Where two meter cabinets meet, their busbars butt with a 2 mm gap and are clamped between a pair of these plates, one in front and one behind. There are four joints in a cabinet, so 9,600 plates a year.

Take the joint bolt as datum. Both bars are 60 mm high and 10 thick; ours ends 1 mm to the left, the neighbour's starts 1 mm to the right. Both ends are notched for the bolt, to a circle of 18 mm about its axis. The neighbour's bar is pushed in from the right while its cabinet is being hung, so it arrives slightly out of line. An 8 mm shoulder screw, 52 mm to the left, keeps the pair on our bar and lets it open by 3 mm.

The bolt is an M12 carriage bolt with a 12 mm square neck. Its head is behind, out of reach; the nut in front is tightened to about 75 N·m. Insulating columns begin 68 mm to the left and 77 mm to the right, and hold the bars in a fault. The joint carries 1,200 A at 40 °C and may rise 65 K.

This joint must open for a bar that comes in blind, then carry 1,200 A once one nut is tight. The plates are copper, 60 mm high like the bars and 6 thick. Beside the bolt the pair carries 1,200 / (2 × 47 × 6) = 2.1 A/mm². Tin protects the contact faces.

Each plate runs from 64 mm left of the bolt to 39 right, so it laps the neighbour's bar by 38 mm. The inner edge at that end is bevelled, 2.5 mm deep at 30°. With the pair open by 3 mm, the mouth is 10 + 3 + 5 = 18 mm wide for a 10 mm bar.

The bolt hole is a 13 mm square. It stops the bolt's neck from turning, so the fitter needs a tool only in front. A 9 mm hole takes the shoulder screw.

9,600 a year pay for a progressive die that pierces and blanks the plate; the bevel is milled afterwards.

CAD program (CadQuery, mm):

```python
"""Splice plate."""

import math
import cadquery as cq

BAR_W = 60
JOINT_X = 354
KEEPER_X = 302
SPLICE_X, SPLICE_T, SPLICE_LEAD, SPLICE_SQUARE = (290, 393), 6, (2.5, 30), 13  # the bevel's depth and angle; the square takes the neck of a DIN 603 bolt
M8_HOLE = 9


def splice_blank():
    """Its square hole keeps the joint bolt from turning, so that the joint is tightened from the front alone."""
    square = (
        cq.Workplane("XY")
        .rect(SPLICE_SQUARE, SPLICE_SQUARE)
        .extrude(SPLICE_T)
        .edges("|Z")
        .fillet(1)
    )
    return (
        cq.Workplane("XY")
        .center(sum(SPLICE_X) / 2 - JOINT_X, 0)
        .rect(SPLICE_X[1] - SPLICE_X[0], BAR_W)
        .extrude(SPLICE_T)
        .edges("|Z")
        .fillet(4)
        .cut(square)
        .faces(">Z")
        .workplane(origin=(KEEPER_X - JOINT_X, 0, 0))
        .hole(M8_HOLE)
    )


def make_splice_plate():
    """With the joint nut slack, the pair floats 3 apart on the keeper's shoulder, and their bevels lead the next unit's bar in."""
    mouth, (deep, angle) = SPLICE_X[1] - JOINT_X, SPLICE_LEAD
    bevel = (
        cq.Workplane("XZ")
        .polyline([
            (mouth - deep / math.tan(math.radians(angle)), SPLICE_T),
            (mouth, SPLICE_T),
            (mouth, SPLICE_T - deep),
        ])
        .close()
        .extrude(BAR_W / 2, both=True)
    )
    return splice_blank().cut(bevel)


result = make_splice_plate()
```
